- Carries a hydraulic motor at the end of a tubular housing, in line with the pump shaft inside it.
- Datum: the motor's axis.
- Motor flange to ISO 3019-2: pilot 180 mm, four M16 bolts on a 224 mm circle at 45°, flange 210 mm square and 22 mm thick.
- On the other side a steel tube, 219 mm outside with a 6 mm wall, joins the plate round the same axis. Its wall runs across the backs of the bolt holes, so no nut can sit there.
- A level support plate, 160 mm wide, lies 130 mm below the axis and takes the weight.
- Load: a 32 kg motor and 180 N m of torque, with shocks from driving over rubble.
- Outdoors. One for each of 40 machines a year.

With the tube behind the bolts, the threads have to be in the plate itself. That sets its thickness: 25 mm gives an M16 × 40 bolt 18 mm of thread through the 22 mm flange, and leaves 7 mm for the tap to run out before the tube. An M16 × 45 would end only 2 mm short of the tube, where the tap can't cut a full thread, and could jam before it clamps the flange. The torque alone puts only 400 N on each bolt.

I cut the plate from S235, which welds well to tube and support. It is 230 mm wide, to frame the motor's flange, with its corners rounded at 20 mm. Below the flange it tapers to a foot 140 mm wide that stands on the support at 130 mm. That leaves 10 mm on each side for the weld.

Welding pulls the plate, and the motor's shaft must line up with the pump's. So the face under the motor's flange, the 180 mm pilot bore and the four threads are machined after welding, in one setting, true to the housing's pump end. The plate is cut from 30 mm stock, and that face comes down to the 25 mm drawn.

The part in FreeCAD (millimetres):

```python
"""Motor plate."""

import math
import FreeCAD as App
import Part
from FreeCAD import Vector

PUMP_Z = 740
SHAFTS = 180
MOTOR_PLATE = 212
MOTOR_PLATE_T = 25
MOTOR_PILOT = 180
MOTOR_CIRCLE = 224
MOTOR_Z = PUMP_Z + SHAFTS / 2
STAND_TOP = 700
STAND_PLATE = 160


def polar(r, angle):
    return r * math.cos(math.radians(angle)), r * math.sin(math.radians(angle))


def circle_of(d, count, start=0):
    return [polar(d / 2, start + 360 * k / count) for k in range(count)]


def holes(shape, d, spots, z0, z1):
    return shape.cut([Part.makeCylinder(d / 2, abs(z1 - z0), Vector(*p, min(z0, z1))) for p in spots])


MOTOR_SCREWS = circle_of(MOTOR_CIRCLE, 4, 45)

half = MOTOR_PLATE / 2 + 9
points = [(-half, half), (-half, -half), (-STAND_PLATE / 2 + 10, STAND_TOP - MOTOR_Z),
          (STAND_PLATE / 2 - 10, STAND_TOP - MOTOR_Z), (half, -half), (half, half)]
face = Part.Face(Part.makePolygon([Vector(x, y, 0) for x, y in points + points[:1]]))
part = face.extrude(Vector(0, 0, MOTOR_PLATE_T))

# upright edges at the four outer corners
corners = [e for e in part.Edges
           if abs(e.CenterOfMass.z - MOTOR_PLATE_T / 2) < 0.01 and e.CenterOfMass.y > -half - 1]
part = part.makeFillet(20, corners)

part = holes(part, MOTOR_PILOT, [(0, 0)], 0, MOTOR_PLATE_T)
part = holes(part, 16, MOTOR_SCREWS, 0, MOTOR_PLATE_T)

result = part
Part.show(result)
```
